- Black face panel of a toy robot's head; it also carries the lit eyes. 200,000 a year.
- Datum: centre of the face opening; x across, z up, depth toward the back of the head.
- The opening is 64.4 × 41.4 mm with round ends, flares outward at 9° and leans 6° from upright, its top forward. The panel goes in from behind.
- The head offers two 4.4 mm posts at x 0, z ±24.5, ending 14.5 mm deep, with pilots for 2.2 mm tapping screws. Just behind the upper one, the head's separate crown comes down to z 27.
- A lens plate lies against the panel's back. Its two oval eyes, 14.4 × 23 mm at x ±13.5, must show through. Two sleeves on the plate, with 4.6 mm bores at x ±26, z 0, reach back to 10 mm deep.
- A lamp board behind the lens has screw holes at x ±26, z 0; its front face is 10 mm deep.
- A child presses the face inward with 70 N.
- It should look like dark glass.

The panel must look glossy, pass two eyes and stay put under 70 N. I mould it in black ABS against a polished cavity, so it needs no paint.

It is a shallow tub. The front fills the opening with 0.3 mm to spare and bulges by 1.6 mm. The tub behind is about 0.9 mm larger all round than the opening, so it stops against the rim and cannot be pulled out forwards.

Inward force goes to two screw ears, each 8 mm wide and 2 mm thick. Each takes 35 N with the screw 2.75 mm from the tub: 35 × 2.75/5.33 is 18 MPa, well within ABS.

The upper ear is too long as drawn. It ends at z 26.9, 0.1 mm under the crown, but its 2.5 mm hole lets it rise 0.15 mm on the 2.2 mm screw, so it can foul the crown. The ears' reach past the screw must come down from 2.4 to 2.2 mm: the upper one then stays below z 26.85, and the screw's 4.2 mm head still has its full seat.

The eye openings leave 0.15 mm round the lens. Two posts at x ±26 end 10 mm deep and take the lamp board's screws, so the board clamps the lens without parts of its own. All walls and posts draft toward the one pull. A shallow notch marks the top of the face.

The part in CadQuery (millimetres):

```python
"""Visor, in the robot's coordinates: the brief's datum lies at (0, -31, 166), and depth runs toward +y."""

import math
import cadquery as cq


def sin(degrees):
    return math.sin(math.radians(degrees))


def cos(degrees):
    return math.cos(math.radians(degrees))


def tan(degrees):
    return math.tan(math.radians(degrees))


RIB = 1.2
DRAFT = 1
PIN_DRAFT = 0.6  # ribs, bosses and bores
LEFT, RIGHT = 1, -1
SIDES = (LEFT, RIGHT)
SMALL_PILOT = 1.8
SMALL_HOLE = 2.5
SMALL_BOSS = 4.4
FACE_Y, FACE_Z, FACE_LEAN = -31, 166, 6
VISOR_W, VISOR_H, VISOR_BULGE = 64.4, 41.4, 1.6
VISOR_LAP, VISOR_BACK = 0.9, -14.5
VISOR_SCREWS, VISOR_EAR = (190.5, 141.5), (8, 2, 2.4)  # ears: width, thickness, reach past the screw
VISOR_TAB, TAB_FLOOR = [(4.3, 12.2, 1.5), (6, 22)], 0.7  # recess over the eyes, from the middle of the face
EYE_X = 13.5
EYE_W = 14.4
EYE_H = 23
EYE_POST_X = 26
EYE_BOARD_Y = -21

FACE_PLANE = cq.Plane(origin=(0, FACE_Y, FACE_Z), xDir=(1, 0, 0), normal=(0, -cos(FACE_LEAN), -sin(FACE_LEAN)))


def prism(start, depth, draft=PIN_DRAFT, grow=0.0):
    """The visor's outline drawn on the workplane and extruded, narrowing by its draft."""
    end = grow - depth * tan(draft)
    return (
        start.slot2D(VISOR_W + 2 * grow, VISOR_H + 2 * grow)
        .workplane(offset=depth)
        .slot2D(VISOR_W + 2 * end, VISOR_H + 2 * end)
        .loft(ruled=True)
    )


def peg(x, z, d, a, b, draft=PIN_DRAFT):
    """A round pin or hole of diameter d at a that narrows toward b by its draft."""
    return cq.Solid.makeCone(d / 2, d / 2 - (a - b) * tan(draft), a - b, (x, a, z), (0, -1, 0))


def behind(solid, depth=0.0):
    """What lies behind the face, from a depth under it."""
    return solid.cut(cq.Workplane(FACE_PLANE).workplane(offset=-depth).rect(200, 200).extrude(30))


def eye(side, a, b, grow=0.0):
    """An eye's oval, through the face from a to b before its seat."""
    end = grow - (b - a) * tan(DRAFT)
    return (
        cq.Workplane("XZ", origin=(side * EYE_X, FACE_Y - a, FACE_Z))
        .ellipse(EYE_W / 2 + grow, EYE_H / 2 + grow)
        .workplane(offset=b - a)
        .ellipse(EYE_W / 2 + end, EYE_H / 2 + end)
        .loft(ruled=True)
    )


def tab(height, grow=0.0):
    """The outline of the recess over the eyes, at a height above the face."""
    (u0, v0, r), (u1, v1) = VISOR_TAB
    turn = math.degrees(math.atan2(v1 - v0, u1 - u0))
    half = tan(turn / 2)
    u, v, r_out = u0 - r * half, v0 + r, r + grow  # centre and radius of the lower corner
    mid = (u + r_out * sin(turn / 2), v - r_out * cos(turn / 2))
    end = (u + r_out * sin(turn), v - r_out * cos(turn))
    top = (u1 + grow / half, v1 + grow)
    return (
        cq.Workplane(FACE_PLANE)
        .workplane(offset=height)
        .moveTo(-u, v - r_out)
        .lineTo(u, v - r_out)
        .threePointArc(mid, end)
        .lineTo(*top)
        .lineTo(-top[0], top[1])
        .lineTo(-end[0], end[1])
        .threePointArc((-mid[0], mid[1]), (-u, v - r_out))
        .close()
        .val()
    )


visor = behind(prism(cq.Workplane("XZ", origin=(0, VISOR_BACK, FACE_Z)), VISOR_BACK - FACE_Y + 4, PIN_DRAFT, VISOR_LAP + 0.15))

# the crowned glass
crown = (VISOR_W / 2) ** 2 / (2 * VISOR_BULGE)
rim, knee, top = VISOR_W / 2 + 1, VISOR_W / 4, VISOR_BULGE + 0.4
fall = math.degrees(math.atan2(top - 0.3, rim - knee))
leg = crown * tan(fall / 2)
glass = (
    cq.Workplane(cq.Plane(origin=(0, FACE_Y, FACE_Z), xDir=(1, 0, 0), normal=(0, sin(FACE_LEAN), -cos(FACE_LEAN))))
    .moveTo(0, -0.5)
    .lineTo(rim, -0.5)
    .lineTo(rim, 0.3)
    .lineTo(knee + leg * cos(fall), top - leg * sin(fall))
    .tangentArcPoint((knee - leg, top), relative=False)
    .lineTo(0, top)
    .close()
    .revolve(360, (0, 0), (0, 1))
)
visor = visor.union(glass.intersect(prism(cq.Workplane(FACE_PLANE).workplane(offset=-1), 5, 9, -0.1)))

# both ears, as one strip until the inside is cut
wide, thick, past = VISOR_EAR
ears = (
    cq.Workplane("XZ", origin=(0, VISOR_BACK, FACE_Z))
    .rect(wide, VISOR_SCREWS[0] - VISOR_SCREWS[1] + 2 * past)
    .extrude(thick)
    .edges("|Y")
    .fillet(3)
)
visor = visor.union(ears)

inside = prism(cq.Workplane("XZ", origin=(0, VISOR_BACK + 1, FACE_Z)), VISOR_BACK - FACE_Y + 5, PIN_DRAFT, VISOR_LAP - RIB)
visor = visor.cut(behind(inside, RIB))

for side in SIDES:
    visor = visor.union(cq.Workplane(obj=peg(side * EYE_POST_X, FACE_Z, SMALL_BOSS, EYE_BOARD_Y, FACE_Y + 0.7, -PIN_DRAFT)))
for side in SIDES:
    visor = visor.cut(eye(side, -4, 5, 0.15))

recess = cq.Solid.makeLoft([tab(TAB_FLOOR), tab(4, (4 - TAB_FLOOR) * tan(15))], True)
visor = visor.cut(cq.Workplane(obj=recess))

visor = visor.cut(
    cq.Workplane("XZ", origin=(0, VISOR_BACK + 1, FACE_Z))
    .pushPoints([(0, z - FACE_Z) for z in VISOR_SCREWS])
    .circle(SMALL_HOLE / 2)
    .extrude(thick + 2)
)

# cored holes, each with a lead-in at its mouth
for side in SIDES:
    x = side * EYE_POST_X
    visor = visor.cut(cq.Workplane(obj=peg(x, FACE_Z, SMALL_PILOT + 0.04, EYE_BOARD_Y, FACE_Y + 1.5, 0.5)))
    visor = visor.cut(cq.Workplane(obj=peg(x, FACE_Z, SMALL_PILOT + 1, EYE_BOARD_Y + 0.1, EYE_BOARD_Y - 0.7, 45)))

result = visor
```
